This is the spring part of a plug-in power contact between stacked battery units. It fits on a brass seat and grips a pin that comes down from above. z = 0 is the seat's shoulder.

- Seat: spigot 6.53 mm in diameter and 4.5 mm long, on a 7.6 mm shoulder.
- Pin: 6 mm in diameter, up to 0.22 mm off centre. All sides of the contact must still touch it.
- Power pins carry a 5.4 mm insulating cap in front. Their metal ends at z = 12.5 when seated, and must make contact about 8 mm before that.
- Housing: a plastic bore, 8.5 mm at its narrowest, which closes to 6.6 mm at z = 22.

Current is 25 A. The contact has to keep its grip for the battery's life, at -5 to +45 °C outside. Each tower has 15, so 750,000 a year.

Four fingers, cut by two crossed slits, grip the pin from all sides. The sleeve is turned from beryllium copper bar bought already aged, which yields at 1,100 MPa and needs no hardening afterwards, then slit and silver plated.

- **Grip:** the lips close to 5.5 mm, and a 6 mm pin, wider than their curve, touches each finger at its two slit edges and springs it by 0.31 mm. With the pin 0.22 mm aside, the far finger still has 0.09 mm. The near one, sprung by 0.53 mm, then bears an estimated 780 MPa, to be tested. A centred 5.4 mm cap passes freely.
- **Reach:** the lips begin at z = 20.5, which is 12.5 + 8. The sleeve ends at 21.5, short of the housing's mouth.
- **Tips:** they taper from 7.6 to 7.1 mm. At full size, a finger pushed out by 0.53 mm would touch the 8.5 mm bore. The taper begins at z = 16.5, which leaves that finger at least 0.05 mm all along. Begun at z = 18.5, where the bore is 8.58 mm, it would leave only about 0.01 mm there.
- **Root:** the slits are 16 mm long and leave a 5.5 mm ring, 1 mm longer than the spigot. Its 0.03 mm press fit strains it to at most 0.03 / 6.5 x 128,000 = 590 MPa.

The part in CadQuery (millimetres):

```python
"""Contact sleeve. Four spring fingers on a ring, as made: their lips close under the pin's size. Here z = 0 lies 2 above the seat's shoulder."""

import cadquery as cq

PIN_D = 6
FINGER_D = 7.6
PIN_SEAT_L = 8
PIN_COLLAR_H = 4
PINCH = 0.5
FINGER_BORE = 6.5
FINGER_TIP_D = 7.1
MOUTH_Z, SLIT_L, SLIT_W = 19.5, 16, 0.6  # where the contact sleeves begin, and their slits
SOCKET_TAIL = -15

SOCKET_SEAT_Z = SOCKET_TAIL + PIN_COLLAR_H + PIN_SEAT_L
CONTACT_ROOT_Z = SOCKET_SEAT_Z + 1
CONTACT_SLEEVE_PROFILE = [(FINGER_TIP_D, MOUTH_Z), (FINGER_D, MOUTH_Z - 5), (FINGER_D, CONTACT_ROOT_Z)]  # the long taper keeps a sprung finger off the housing
CONTACT_SLEEVE_BORE = [(PIN_D + 0.2, MOUTH_Z), (PIN_D - PINCH, MOUTH_Z - 1), (PIN_D - PINCH, MOUTH_Z - 2), (FINGER_BORE, MOUTH_Z - 3.5), (FINGER_BORE, CONTACT_ROOT_Z)]

slit = cq.Workplane("XY", origin=(0, 0, MOUTH_Z)).rect(10, SLIT_W).extrude(-SLIT_L)

sleeve = (
    cq.Workplane("XZ")
    .polyline([(d / 2, z) for d, z in CONTACT_SLEEVE_PROFILE + CONTACT_SLEEVE_BORE[::-1]])
    .close()
    .revolve(360, (0, 0, 0), (0, 1, 0))
    .cut(slit)
    .cut(slit.rotate((0, 0, 0), (0, 0, 1), 90))
)

result = sleeve
```
